A drawer latch on a trolley needs a fixed hinge point behind the rail over the drawer. That rail is a 20 mm square tube with 2 mm corner radii. The hinge axis runs parallel to the rail, 17.5 mm behind its back face and 19 mm below its underside.

The latch is a 5 mm plate that swings 9 degrees beside the lug, on a shoulder screw with an M4 thread. The gap between them is 0.5 mm. At rest the latch's horn bears on the rail's back face, up to 8 mm above the rail's underside. When someone tugs at the shut drawer, the latch pulls the hinge straight forward; allow 100 N. The drawer's top edge passes 14 mm below the axis. The place is wiped now and then and hard to reach once the case is closed, so the lug should never need attention. One per trolley, 20 a year.

The lug only has to hold a thread at the right spot, so a flat piece laser cut from 5 mm plate does it without a bend. Stainless 304 welds straight to the stainless rail.

Its upright edge is 16 mm high, exactly the flat between the rail's corner radii, so the whole edge touches metal for the weld. From there the plate runs down and back to a round eye of 7 mm radius. That leaves 5 mm of metal round the 4 mm thread and stays 7 mm clear of the drawer.

A tug of 100 N acts about 29 mm below the middle of the weld. On a section 5 x 16 mm that gives 100 x 29/213 = 14 MPa. The latch pulls 5.5 mm to the side of the lug's middle, which adds 100 x 5.5/67 = 8 MPa, and the direct load adds 1. That makes 23 MPa, so the weld can be small. It must run along the side away from the latch only: a bead on the near side would hold the horn off the rail, and the hook would not drop fully into the drawer. With a throat of 1 mm this one bead sees about 100 x 29/43 = 68 MPa from the pull below it. The latch also pulls 8 mm to the side of the bead, which presses the lug's near edge, 5 mm from the bead, on the rail. That leaves 100 x 3/5 = 60 N to pull on the bead, or 4 MPa more. That makes 72 MPa, and 304 yields at about 200. The lug must be held tight against the rail while it is welded: without that contact the side pull alone would put about 100 x 8/2.7 = 300 MPa on the bead. The hole is drilled and tapped after cutting, because a laser-cut edge makes a poor thread.

CAD program (build123d, mm):

```python
"""Keeper lug. Welded behind the rail over the drawer; the origin is the latch's hinge"""

import math
from build123d import *

DEPTH = 375
TOP_Z = 825
SHEET = 1
TUBE, TUBE_R = 20, 2
FRONT_Y = -DEPTH / 2
LATCH_Y = -150
LATCH_Z = 785
LATCH_T = 5
LATCH_EYE = 7
LATCH_SCREW = (5, 6, 4, 8, 3, 2, 9, 4, 2.5)  # shoulder screw: shoulder and its length, thread and its length, neck and its length, head and its height, key
LATCH_RAIL = (FRONT_Y + TUBE - LATCH_Y, TOP_Z - SHEET - TUBE - LATCH_Z)  # back and underside of the rail over the drawer, from the hinge


def toward(point, length, angle):
    return point[0] + length * math.cos(math.radians(angle)), point[1] + length * math.sin(math.radians(angle))


back, foot, top = LATCH_RAIL[0], LATCH_RAIL[1] + TUBE_R, LATCH_RAIL[1] + TUBE - TUBE_R
with BuildPart() as lug:
    with BuildSketch():
        with BuildLine():
            ahead, behind = toward((0, 0), LATCH_EYE, 210), toward((0, 0), LATCH_EYE, 25)
            Polyline(behind, (back + LATCH_EYE, top), (back, top), (back, foot), ahead)
            ThreePointArc(ahead, (0, -LATCH_EYE), behind)
        make_face()
        Circle(LATCH_SCREW[2] / 2, mode=Mode.SUBTRACT)
    extrude(amount=LATCH_T)

result = lug.part
```
